- Foot of a floor-mounted palletizing robot. It carries the waist reducer and houses a coil of cable. Heights are from the floor, radii from the waist's axis.
- Reducer: its fixed face, Ø300, sits at 274 mm. It has twelve M16 threads on Ø240, open downward, and a Ø10 dowel at radius 120. Its turning case, Ø444, starts at 283 mm. Its grease must drain here.
- Cable tube: Ø100 through the middle, with a Ø150 flange bearing upward at 246 mm.
- Cable coil: Ø460, from 10 to 190 mm high, on a Ø656 cover below.
- Connector panel: 374 × 190 mm, upright, 474 mm from the axis, centred 132 mm high. An M6 earth screw goes into the base behind it.
- Clamp for the coil's cables: on an upright face toward the panel, 244 mm from the axis, with two M6 screws 76 and 152 mm high, 122 mm left of the middle as seen from the panel.
- On Ø490, at 268 mm: 17 places for stop dogs, one for a Ø8 zero pin.
- Worst overturning moment: 63 kN m, in any direction. Plinth: 1000 × 1100 mm.
- The 1370 kg robot is lifted by this part.
- 150 a year, indoors, dusty.

The part is a large hollow shell with machined seats, and 150 a year pays for a pattern, so it is sand cast in ductile iron. One core forms both the bell over the coil and the connector box. That core also forms the panel's face, which therefore needs no draft.

The bell's wall is about 25 mm above its flared foot. Its roof keeps 28 mm under the heads of the reducer's screws, which go in from inside.

Four diagonal feet, 35 mm thick, spread eight Ø22 anchor holes to 373 and 266 mm from the centre line. The farthest anchor is 458 mm from the axis, and with the arm in line with it the worst moment pulls it with 63 × 0.458 / (4 × 0.373² + 4 × 0.266²) = 34 kN. An M24 thread between each pair takes a lifting eye.

Eighteen cast lugs carry the dogs; one is reamed for a zero pin instead. A 4 mm sump under the reducer leads its grease to a drain in the bell's side.

CAD program (FreeCAD, mm):

```python
"""Base."""

import math
import FreeCAD as App
import Part
from FreeCAD import Vector


def polar(radius, angle, centre=(0, 0)):
    return centre[0] + radius * math.cos(math.radians(angle)), centre[1] + radius * math.sin(math.radians(angle))


def circle_of(count, diameter, first=0, centre=(0, 0)):
    return [polar(diameter / 2, first + 360 * k / count, centre) for k in range(count)]


PITCH = {3: 0.5, 4: 0.7, 5: 0.8, 6: 1, 8: 1.25, 10: 1.5, 12: 1.75, 14: 1.5, 16: 2, 20: 1.5, 24: 3, 30: 2, 35: 1.5, 55: 2}
CLEAR = {3: 3.4, 4: 4.5, 5: 5.5, 6: 6.6, 8: 9, 10: 11, 12: 13.5, 16: 17.5}
REGISTER = 0.1
DRAFT = 1.5
UP = Vector(0, 0, 1)
XY = App.Placement()
SIDE = App.Placement(Vector(), App.Rotation(Vector(1, 0, 0), 90))  # x along X, y along Z
YZ = App.Placement(Vector(), App.Rotation(Vector(1, 1, 1), 120))  # x along Y, y along Z
ORIGIN = (0, 0)
DOWEL = 10
WAIST_DOWEL = polar(120, 15)
DOWEL_FLOAT, DOWEL_SLOT_DEPTH = 1, 13  # a pilot centres each reducer; its dowel only clocks it, in a slot that points at the axis
TAPER_PLUG = 14
ZERO_PIN = 8
WAIST_ZERO = 100
CORD = 3
SQUEEZED = 2.4
TUBE_CORD = 102
BASE_TOP, CARRIER_SEAT, CARRIER, CARRIER_CIRCLE = 280, 274, 300, 240
TUBE = 100
TUBE_FLANGE = 150
TUBE_CIRCLE = 128
FOOT_THICK, BASE_PARTING, BASE_HALF, FOOT_REACH, FOOT_WIDTH, ANCHOR_REACH, ANCHOR_STEP, ANCHOR = 35, 28, 378, 507, 196, 452, 76, 22
BELL = [(364, BASE_PARTING), (362, 33), (304, 54), (272, 105), (262, 165), (258, 214), (230, BASE_TOP)]
BASE_ROOF = 244
BELL_ROOM = [(306, 0), (304, 18), (274, 44), (246, 101), (237, 165), (233, 204), (213, BASE_ROOF)]
LUGS, LUG_WIDTHS, LUG_TOP, LUG_LOW, LUG_REACH, LUG_CIRCLE = 18, (52, 34), 268, 206, 257, 490
RATING_PAD, TUNNEL_HOLE = (36, 170, 4, (448, 0)), (325, -60)
SUMP, SUMP_DEPTH, DRAIN_ANGLE, DRAIN_LEVEL, DRAIN_FACE, DRAIN_WELL = 176, 4, 130, 259, 243, 79  # under the waist reducer
FLOOR_COVER = 656
FLOOR_RECESS = 10
FLOOR_CIRCLE = 636
TUNNEL_HALF, TUNNEL_TOP, TUNNEL_END, BOX_HALF, BOX_TOP, BOX_START, BOX_END, BOX_WALL = 160, 192, 345, 195, 236, 388, 474, 14
BOX_MIDDLE = 132
BOX_MOUTH = (336, 150)
PANEL_SPOTS = [(x, y) for x in (-178, -60, 60, 178) for y in (-85, 85)]
EARTH_POST, EARTH_POST_FACE = (-152, -56), -50  # in the box, behind the panel
GUIDE_THICK = 6
LOW_POST = 45
CASSETTE_LOW = FLOOR_RECESS + LOW_POST + GUIDE_THICK
CLAMP_FACE = 244
CLAMP_RIB = (18, -110)
CLAMP_SPOTS = [(-122, 76), (-122, 152)]


def rounded(corners, level=0, inset=0):
    """The start, middle, end, centre and turn of the arc at each corner, anticlockwise; a sharp corner has no turn."""
    arcs = []
    points = [Vector(c[0], c[1], 0) for c in corners]
    for k, corner in enumerate(corners):
        before = (points[k] - points[k - 1]).normalize()
        after = (points[(k + 1) % len(points)] - points[k]).normalize()
        left, next_left = UP.cross(before), UP.cross(after)
        turn = math.atan2(before.cross(after).z, before.dot(after))
        point = points[k] + (left + next_left) * (inset / (1 + left.dot(next_left))) + UP * level
        if len(corner) > 2 and corner[2]:
            bend = math.copysign(1, turn)
            radius = corner[2] - bend * inset
            reach = radius * math.tan(abs(turn) / 2)
            start, end = point - before * reach, point + after * reach
            centre = start + left * (bend * radius)
            middle = centre + (point - centre).normalize() * radius
            arcs.append((start, middle, end, centre, math.degrees(turn)))
        else:
            arcs.append((point, point, point, point, 0))
    return arcs


def outline(corners, level=0, inset=0):
    """A wire through corners (x, y) or (x, y, radius), anticlockwise."""
    edges = []
    arcs = rounded(corners, level, inset)
    for arc, following in zip(arcs, [*arcs[1:], arcs[0]]):
        start, middle, end, _, turn = arc
        if turn:
            edges.append(Part.Arc(start, middle, end).toShape())
        edges.append(Part.LineSegment(end, following[0]).toShape())
    return Part.Wire(edges)


def oblong(width, height, radius=0, at=ORIGIN):
    return [(at[0] + x * width / 2, at[1] + y * height / 2, radius) for x, y in ((-1, -1), (1, -1), (1, 1), (-1, 1))]


def slotted(start, end, width, level):
    """A strip with round ends about two points."""
    a, b = Vector(*start, level), Vector(*end, level)
    along = (b - a).normalize() * (width / 2)
    across = UP.cross(along)
    return Part.Wire([
        Part.Arc(a + across, a - along, a - across).toShape(),
        Part.LineSegment(a - across, b - across).toShape(),
        Part.Arc(b - across, b + along, b + across).toShape(),
        Part.LineSegment(b + across, a + across).toShape(),
    ])


def slab(corners, start, end, draft=0, frame=XY):
    """Extrudes an outline from one level of the frame to another; it narrows by the draft."""
    if draft:
        inset = abs(end - start) * math.tan(math.radians(draft))
        first, last = rounded(corners, start), rounded(corners, end, inset)
        faces = [Part.Face(outline(corners, start)), Part.Face(outline(corners, end, inset))]
        for k in range(len(corners)):
            a, b, c, d = first[k - 1][2], first[k][0], last[k][0], last[k - 1][2]
            faces.append(Part.Face(Part.makePolygon([a, b, c, d, a])))
            centre, turn = first[k][3:]
            if turn:
                faces.append(Part.LineSegment(b, c).toShape().revolve(centre, Vector(0, 0, math.copysign(1, turn)), abs(turn)))
        solid = Part.makeSolid(Part.makeShell(faces))
    else:
        solid = Part.Face(outline(corners, start)).extrude(Vector(0, 0, end - start))
    return solid.transformed(frame.toMatrix())


def foot_plate(corners, edge):
    """The plate with the feet; it narrows by the draft both ways from the parting, and its top edge is rounded."""
    slope = math.radians(DRAFT)
    level = FOOT_THICK - edge
    inset = (level - BASE_PARTING) * math.tan(slope) + edge / math.cos(slope)
    low_inset = BASE_PARTING * math.tan(slope)
    half_way = (slope + math.pi / 2) / 2
    rings = [rounded(corners, z, i) for i, z in (
        (low_inset, 0),
        (0, BASE_PARTING),
        (inset - edge * math.cos(slope), level + edge * math.sin(slope)),
        (inset - edge * math.cos(half_way), level + edge * math.sin(half_way)),
        (inset, FOOT_THICK),
    )]
    faces = [Part.Face(outline(corners, FOOT_THICK, inset)), Part.Face(outline(corners, 0, low_inset))]
    for k in range(len(corners)):
        low, parting, side, bend, top = [ring[k][0] for ring in rings]
        centre, turn = rings[0][k][3:]
        along = rings[0][k - 1][2] - low
        for curve in (Part.LineSegment(low, parting), Part.LineSegment(parting, side), Part.Arc(side, bend, top)):
            faces.append(curve.toShape().extrude(along))
            faces.append(curve.toShape().revolve(centre, Vector(0, 0, math.copysign(1, turn)), abs(turn)))
    return Part.makeSolid(Part.makeShell(faces))


def spun(section):
    """Revolves a half section (radius, z) about Z."""
    return section.revolve(Vector(0, 0, 0), UP, 360)


def sunk(profile, spots, top, side, frame):
    """A turned tool at each spot, with Z out of the metal."""
    points = [Vector(r, 0, z) for r, z in profile]
    tool = spun(Part.Face(Part.makePolygon([*points, points[0]])))
    turn = App.Rotation(Vector(1, 0, 0), 90 - 90 * side)
    return [tool.transformed((frame * App.Placement(Vector(*spot, top), turn)).toMatrix()) for spot in spots]


def drilled_depth(d, depth, kind):
    return depth + {"tap": 2.5 * PITCH.get(d, 0), "ream": 2}.get(kind, 0)


def holes(spots, top, side, d, depth, kind, spot=None, frame=XY):
    """What the drill takes out. A blind hole ends in the drill's point."""
    r = d / 2
    core, deep = r - PITCH[d] / 2 if kind == "tap" else r, drilled_depth(d, depth, kind)
    mouth = [(0, spot[1]), (spot[0] / 2, spot[1]), (spot[0] / 2, 0), (r, 0)] if spot else [(0, 0), (r, 0)]
    thread_end = [(r, -depth), (core, -depth)] if kind == "tap" else []
    profile = [*mouth, *thread_end, (core, -deep), (0, -deep - (0 if "through" in kind else 0.6 * core))]
    return sunk(profile, spots, top, side, frame)


def seat(at, top, side, d, depth, lead=1, through=False, frame=XY):
    """What the cutter takes out of a round seat, with the lead-in."""
    r = d / 2
    foot = [(r, lead - depth), (r + lead, -depth)] if through and lead else [(r, -depth)]
    profile = [(0, 0), (r + lead, 0), *[(r, -lead)] * bool(lead), *foot, (0, -depth)]
    return sunk(profile, [at], top, side, frame)


def slot(spots, top, side, d, depth, lead=0.5):
    """What the cutter takes out, with the lead-in."""
    room = Part.Face(slotted(*spots, d, top)).extrude(Vector(0, 0, -side * depth))
    mouth = Part.makeLoft([slotted(*spots, d + 2 * lead, top), slotted(*spots, d, top - side * lead)], True, True)
    return [room.fuse(mouth)]


def cord_seat(bore, at, top, side):
    """The counterbore that squeezes an O-ring by a fifth."""
    return seat(at, top, side, bore + 2 * CORD + 0.4, SQUEEZED, 0)


def dowel_slot(dowel, centre, top, side):
    """The slot for a reducer's dowel, whose place is given from the reducer's centre."""
    radius, angle = math.hypot(*dowel), math.degrees(math.atan2(dowel[1], dowel[0]))
    return slot([polar(radius + way * DOWEL_FLOAT, angle, centre) for way in (-1, 1)], top, side, DOWEL + REGISTER, DOWEL_SLOT_DEPTH)


def radial(angle, level):
    """A frame whose Z points away from the waist's axis."""
    return App.Placement(Vector(0, 0, level), App.Rotation(UP, Vector(*polar(1, angle), 0)))


PANEL_FRAME = App.Placement(Vector(BOX_END, 0, BOX_MIDDLE), YZ.Rotation)
DIAGONALS = (45, 135, 225, 315)
LUG_SPOTS = circle_of(LUGS, LUG_CIRCLE, WAIST_ZERO)
BASE_CUTS = {
    "carrier seat": seat(ORIGIN, BASE_TOP, 1, CARRIER, BASE_TOP - CARRIER_SEAT),
    "tube flange seat": seat(ORIGIN, BASE_ROOF, -1, TUBE_FLANGE + 6, 2, 0),
    "cord seat": cord_seat(TUBE_CORD, ORIGIN, BASE_ROOF + 2, -1),
    "sump": seat(ORIGIN, CARRIER_SEAT, 1, SUMP, SUMP_DEPTH, 0),
    "tube bore": seat(ORIGIN, CARRIER_SEAT - SUMP_DEPTH, 1, TUBE, CARRIER_SEAT - SUMP_DEPTH - BASE_ROOF - 2 - SQUEEZED, 1, True),
    "drain well": holes([polar(DRAIN_WELL, DRAIN_ANGLE)], CARRIER_SEAT - SUMP_DEPTH, 1, 10, CARRIER_SEAT - SUMP_DEPTH - DRAIN_LEVEL, "blind"),
    "drain way": holes([ORIGIN], DRAIN_FACE, 1, TAPER_PLUG - PITCH[TAPER_PLUG], DRAIN_FACE - DRAIN_WELL + 4, "blind", frame=radial(DRAIN_ANGLE, DRAIN_LEVEL)),
    "drain": holes([ORIGIN], DRAIN_FACE, 1, TAPER_PLUG, 22, "tap", frame=radial(DRAIN_ANGLE, DRAIN_LEVEL)),
    "cover recess": seat(ORIGIN, 0, -1, FLOOR_COVER + 4, FLOOR_RECESS, 0),
    "cover screws": holes(circle_of(6, FLOOR_CIRCLE, 30), FLOOR_RECESS, -1, 6, 12, "tap"),
    "carrier screws": holes(circle_of(12, CARRIER_CIRCLE), BASE_ROOF + 2, -1, CLEAR[16], 30, "through", (28, 2)),
    "tube screws": holes(circle_of(4, TUBE_CIRCLE, 45), BASE_ROOF + 2, -1, 8, 14, "tap"),
    "dowel slot": dowel_slot(WAIST_DOWEL, ORIGIN, CARRIER_SEAT, 1),
    "clamping holes": holes(circle_of(8, 380, 22.5), BASE_TOP, 1, 9, BASE_TOP - BASE_ROOF, "through"),
    "anchors": holes([polar(k * ANCHOR_STEP, a + 90, polar(ANCHOR_REACH, a)) for a in DIAGONALS for k in (-1, 1)], FOOT_THICK, 1, ANCHOR, FOOT_THICK, "through"),
    "lifting holes": holes([polar(ANCHOR_REACH, a) for a in DIAGONALS], FOOT_THICK, 1, 24, FOOT_THICK, "tap through"),  # for eye bolts DIN 580 M24
    "zero hole": holes(LUG_SPOTS[:1], LUG_TOP, 1, ZERO_PIN, 16, "ream"),
    "lug holes": holes(LUG_SPOTS[1:], LUG_TOP, 1, 10, 20, "tap"),
    "tunnel hole": holes([TUNNEL_HOLE], TUNNEL_TOP, 1, 6, 7, "tap"),
    "panel screws": holes(PANEL_SPOTS, 0, 1, 5, 10, "tap", frame=PANEL_FRAME),
    "earth screw": holes([EARTH_POST], EARTH_POST_FACE, 1, 6, 12, "tap", frame=PANEL_FRAME),
    "clamp screws": holes(CLAMP_SPOTS, CLAMP_FACE, 1, 6, CLAMP_RIB[0], "tap through", frame=YZ),
}


def bell_section(points):
    """The half section of the bell: a flare between a straight foot and a straight collar."""
    p = [Vector(r, 0, z) for r, z in points]
    straight = Part.makePolygon([p[-2], p[-1], Vector(0, 0, p[-1].z), Vector(0, 0, p[0].z), p[0], p[1]])
    flare = Part.BSplineCurve()
    flare.interpolate(p[1:-1])
    return Part.Face(Part.Wire([*straight.Edges, flare.toShape()]))


def connector_box(wall=0):
    """The cable tunnel and the box at its end; with a wall, the room inside. The core forms the panel's face, so that has no draft."""
    rows = [(150, TUNNEL_HALF, TUNNEL_TOP, 0), (TUNNEL_END + wall / 2, TUNNEL_HALF, TUNNEL_TOP, 28), (BOX_START + wall / 2, BOX_HALF, BOX_TOP, 30), (BOX_END + 10, BOX_HALF, BOX_TOP, 0)]
    floor, end = BASE_PARTING + wall, BOX_END - 1.5 * wall
    plan = slab([(x, side * (half - wall), radius) for side in (-1, 1) for x, half, _, radius in rows[::-side]], floor, BOX_TOP + 10, DRAFT)
    profile = slab([(100, 0), (end, 0), (end, BOX_TOP - wall), *[(x, top - wall, radius) for x, _, top, radius in rows[2:0:-1]], (100, TUNNEL_TOP - wall)], -250, 250, frame=SIDE)
    box = plan.common(profile)
    return box.makeFillet(22 - wall, [e for e in box.Edges if e.BoundBox.ZMin > 100 and e.BoundBox.YLength < 100])


def base_solid():
    inner = BASE_HALF * math.sqrt(2) - FOOT_WIDTH / 2
    corners = [(*polar(side * FOOT_WIDTH / 2, a + 90, polar(reach, a)), radius) for a in DIAGONALS
               for reach, side, radius in ((inner, -1, 70), (FOOT_REACH, -1, 20), (FOOT_REACH, 1, 20), (inner, 1, 70))]
    bell = spun(bell_section(BELL)).fuse(connector_box())
    # the edges where the tunnel meets the bell
    joint = [e for e in bell.Edges
             if max(v.Z for v in e.Vertexes) > FOOT_THICK + 5
             and all(0 < v.X < 330 and v.Z < TUNNEL_TOP + 1 for v in e.Vertexes)]
    bell = bell.makeFillet(15, joint)
    lug = Part.makeLoft([outline([(210, -width / 2), (reach, -width / 2, 6), (reach, width / 2, 6), (210, width / 2)], level)
                         for level, reach, width in zip((LUG_LOW, LUG_TOP), (LUG_REACH, LUG_REACH - 1.5), LUG_WIDTHS)], True, True)
    base = foot_plate(corners, 5)
    base = base.fuse(bell)
    base = base.fuse(slab(oblong(*RATING_PAD), BOX_TOP - 1, BOX_TOP + 2, 5))
    return base.fuse([lug.rotated(Vector(0, 0, 0), UP, WAIST_ZERO + 360 * k / LUGS) for k in range(LUGS)])


def base_room():
    room = spun(bell_section(BELL_ROOM))
    room = room.fuse(connector_box(BOX_WALL))
    room = room.fuse(slab(oblong(*BOX_MOUTH, 12), -30, 0, frame=PANEL_FRAME))
    # a post for the earth screw, and a rib for the harness's clamp
    room = room.cut(slab(oblong(24, 50, 4, (BOX_END + EARTH_POST_FACE - 12, EARTH_POST[0] - 12)), BASE_PARTING, BOX_MIDDLE + EARTH_POST[1] + 13))
    return room.cut(slab(oblong(CLAMP_RIB[0], 60, 4, (CLAMP_FACE - CLAMP_RIB[0] / 2, CLAMP_RIB[1] - 30)), CASSETTE_LOW, TUNNEL_TOP))


base = base_solid().cut(base_room())
for tools in BASE_CUTS.values():
    base = base.cut(tools)

result = base.removeSplitter()
Part.show(result)
```
